Drives the spool gear of a line winch from its gearbox. Distances run outward from the shoulder on the gearbox shaft.

- Shaft: 8 mm, ending at 10.2 mm, with a 3 mm wide key from 1 to 9.2 mm, whose top lies 5.2 mm from the axis, and an M3 thread in its end.
- Spool gear: 78 teeth, module 1, 20° pressure angle, lying from 4.5 to 11.5 mm. Its axis is 59.5 mm away.
- A washer 14 mm across and 3 mm thick, with a countersunk screw, holds the pinion on.
- Up to 3.5 mm the pinion stands in a 25 mm bore in a plate. A cover's inside lies at 15 mm.
- The worst load is 10.2 N·m at the spool gear, held still. The shaft turns at about 280 rpm.
- Damp air under the cover; 40 a year.

The centre distance fixes the teeth: 2 × 59.5 − 78 = 41 at module 1. The tooth force is 10.2 / 0.039 = 262 N. Over a 7 mm face that bends the teeth with about 262 / (7 × 0.39) = 96 MPa, which 303 stainless bears without hardening. It also stands the damp. The blank is turned, the keyway cut and the teeth hobbed, thinned by 0.08 mm for backlash.

A hub 14 mm across and 4.5 mm long rests on the shaft's shoulder. It passes through the plate's bore and keeps the teeth 1 mm off the plate.

The outer face has a recess 15 mm across and 1 mm deep. The washer sits in it and ends 1.5 mm short of the cover. The recess's floor lies 0.3 mm beyond the shaft's end, so the washer clamps the pinion and not the shaft.

Six 8 mm holes take out about 17 g. The keyway lies between two of them.

The part in FreeCAD (millimetres):

```python
"""Pinion. Its outer face lies on z = 0, and Z runs inward, to the shaft's shoulder at z = 11.5."""

import math
import FreeCAD as App
import Part
from FreeCAD import Vector

MODULE = 1
PINION_TEETH = 41
GEAR_W = 7
BACKLASH = 0.08
KEY_W = 3
KEY_SINK = 1.8
PINION_BORE, PINION_HUB_D, PINION_HUB = 8, 12, 4.5  # for the gearbox's keyed 8 mm shaft
PINION_HOLES, PINION_HOLE_D = (12.5, 6, 30), 8
WASHER_D = 14
EDGE, LEAD_IN = 0.3, 0.5


def polar(r, angle, z=0):
    return Vector(r * math.cos(math.radians(angle)), r * math.sin(math.radians(angle)), z)


def circle_of(r, count, first):
    return [polar(r, first + 360 * k / count) for k in range(count)]


def rod(d, z0, z1, centre=Vector(0, 0, 0)):
    return Part.makeCylinder(d / 2, z1 - z0, centre + Vector(0, 0, z0))


def spur(module, teeth, backlash):
    """Involute teeth of 20 degrees, the first on +X."""
    pitch, pressure = module * teeth / 2, math.radians(20)
    base, root, tip = pitch * math.cos(pressure), pitch - 1.25 * module, pitch + module
    involute = lambda r: math.tan(math.acos(min(base / r, 1))) - math.acos(min(base / r, 1))
    half = lambda r: math.degrees((math.pi * module / 2 - backlash) / (2 * pitch) + involute(pitch) - involute(r))
    foot, edges = base if base > root + 0.1 else root, []
    for k in range(teeth):
        middle = 360 * k / teeth
        rise, fall = ([polar(r, middle + s * half(r)) for r in (foot, pitch, tip)] for s in (-1, 1))
        floor = [polar(root, middle + half(root)), polar(root, middle + 360 / teeth - half(root))]
        gap = [fall[0], *(floor if foot > root else []), polar(foot, middle + 360 / teeth - half(foot))]
        edges += [Part.Arc(*rise).toShape(), Part.LineSegment(rise[2], fall[2]).toShape(), Part.Arc(*fall[::-1]).toShape()]
        edges += [Part.LineSegment(a, b).toShape() for a, b in zip(gap, gap[1:])]
    return Part.Face(Part.Wire(edges))


def keyway_to(d):
    return d / 2 + KEY_W - KEY_SINK + 0.2


PINION_RECESS = 1
PINION_END = GEAR_W + PINION_HUB


def make_pinion():
    hub_r, bore_r = (PINION_HUB_D + 2) / 2, PINION_BORE / 2
    pinion = spur(MODULE, PINION_TEETH, BACKLASH).extrude(Vector(0, 0, GEAR_W))
    hub = rod(2 * hub_r, GEAR_W, PINION_END - LEAD_IN)
    hub = hub.fuse(Part.makeCone(hub_r, hub_r - LEAD_IN, LEAD_IN, Vector(0, 0, PINION_END - LEAD_IN)))
    pinion = pinion.fuse(hub).removeSplitter()

    pinion = pinion.cut(rod(PINION_BORE, 0, PINION_END))
    pinion = pinion.cut(Part.makeCone(bore_r, bore_r + EDGE, EDGE, Vector(0, 0, PINION_END - EDGE)))
    pinion = pinion.cut(rod(WASHER_D + 1, 0, PINION_RECESS))
    pinion = pinion.cut(Part.makeBox(keyway_to(PINION_BORE), KEY_W, PINION_END, Vector(0, -KEY_W / 2, 0)))
    for centre in circle_of(*PINION_HOLES):
        pinion = pinion.cut(rod(PINION_HOLE_D, 0, GEAR_W, centre))
    return pinion.removeSplitter()


result = make_pinion()
Part.show(result)
```
